The fixed mast of a ladle truck needs a left upright in which the rollers of the moving mast run. 20 a year.

Datum: the rollers' centre line (x = 0, forward positive), the truck's middle (y = 0), the floor.

- Main rollers: 149 mm across, between y = 322 and 359, bearing fore and aft. A side roller on each reaches y = 364.5.
- The moving mast's back stands at y = 315 and must pass freely.
- Roller heights: 195 and 985 with the mast down, 1,210 and 2,000 with it up.
- Foot: a sill at z = 105. A foot plate is welded on outside, its inner face at y = 380, up to z = 790.
- A lift cylinder behind has its front at x = -134.
- Load: 9.5 kN a roller, the upper one forward, the lower one aft.
- Sand and heat.

The rollers need two parallel tracks and a side face, and a rolled mast channel has all three. I use S355 channel of 180 × 60 mm, 15 mm thick throughout, sawn to length, so nothing on the tracks needs machining.

Its flanges stand 150 mm apart, 1 mm more than the rollers. With the back against the foot plate, the inside of the web lies at y = 365, half a millimetre from the side rollers. The flanges end at y = 320 and clear the moving mast by 5 mm.

The two roller forces, 790 mm apart, make 7.5 kN m. The section has 183,000 mm³, so it sees 41 MPa. Under each roller the flange bends as well: the 9.5 kN stand 24.5 mm from the web and spread over about 49 mm on their way there, which makes 127 MPa. S355 yields at 355 MPa and bears both.

It is 1,990 mm long, from the sill to z = 2,095, which leaves 95 mm above the upper roller's centre at full lift. Nothing in the brief is screwed to it, so the upright has no holes.

The part in build123d (millimetres):

```python
"""Outer upright left. Here y = 0 is its back, not the truck's middle: it is fitted turned half round about Z, with its back at y = 380."""

from math import cos, radians, sin
from build123d import *

SIDES = RIGHT, LEFT = -1, 1
CUT = Mode.SUBTRACT
LEG_LOW = 85
PLATE_T = 20
SILL_TOP = LEG_LOW + PLATE_T
MAST_X = 1015
RAIL_W = 180
RAIL_H = 60
RAIL_T = 15
OUTER_TOP = 2095
GUARD_SCREWS = [(968, 1200), (968, 1520)]
SWITCHES, SWITCH_HOLES, TOP_SWITCH = [((952, 1735), 90), ((975, 1120), 0)], (-28, 28), (1070, 1960)
RAIL_PLUG = (968, 1830)


def rect(u0, u1, v0, v1, r=0, mode=Mode.ADD):
    with Locations(((u0 + u1) / 2, (v0 + v1) / 2)):
        RectangleRounded(u1 - u0, v1 - v0, r, mode=mode) if r else Rectangle(u1 - u0, v1 - v0, mode=mode)


def on(point, way, x=None):
    """A place whose Z points that way."""
    return Plane(point, x_dir=x, z_dir=way).location


def peg(d, start, way, length, mode=Mode.ADD):
    with Locations(on(start, way)):
        Cylinder(d / 2, length, align=(Align.CENTER, Align.CENTER, Align.MIN), mode=mode)


def bore(d, start, way, depth):
    peg(d, start, way, depth, CUT)


def across(side):
    return (0, side, 0)


def channel(z0, z1):
    """An upright with its back on y = 0 and its flanges toward +Y."""
    with BuildSketch(Plane.XY.offset(z0)) as section:
        rect(-RAIL_W / 2, RAIL_W / 2, 0, RAIL_H)
        rect(RAIL_T - RAIL_W / 2, RAIL_W / 2 - RAIL_T, RAIL_T, RAIL_H, mode=CUT)
    extrude(section.sketch, z1 - z0)


def along(centre, angle, step):
    return (centre[0] + step * cos(radians(angle)), centre[1] + step * sin(radians(angle)))


side = LEFT

fittings = [*((8, p) for p in (*GUARD_SCREWS, RAIL_PLUG)), *((19, p) for p, _ in SWITCHES), (12, TOP_SWITCH), *((5, along(p, a, u)) for p, a in SWITCHES for u in SWITCH_HOLES)]
with BuildPart() as upright:
    channel(SILL_TOP, OUTER_TOP)
    for d, (x, z) in fittings if side == RIGHT else ():
        bore(d, (x - MAST_X, 0, z), across(LEFT), RAIL_T)

result = upright.part
```
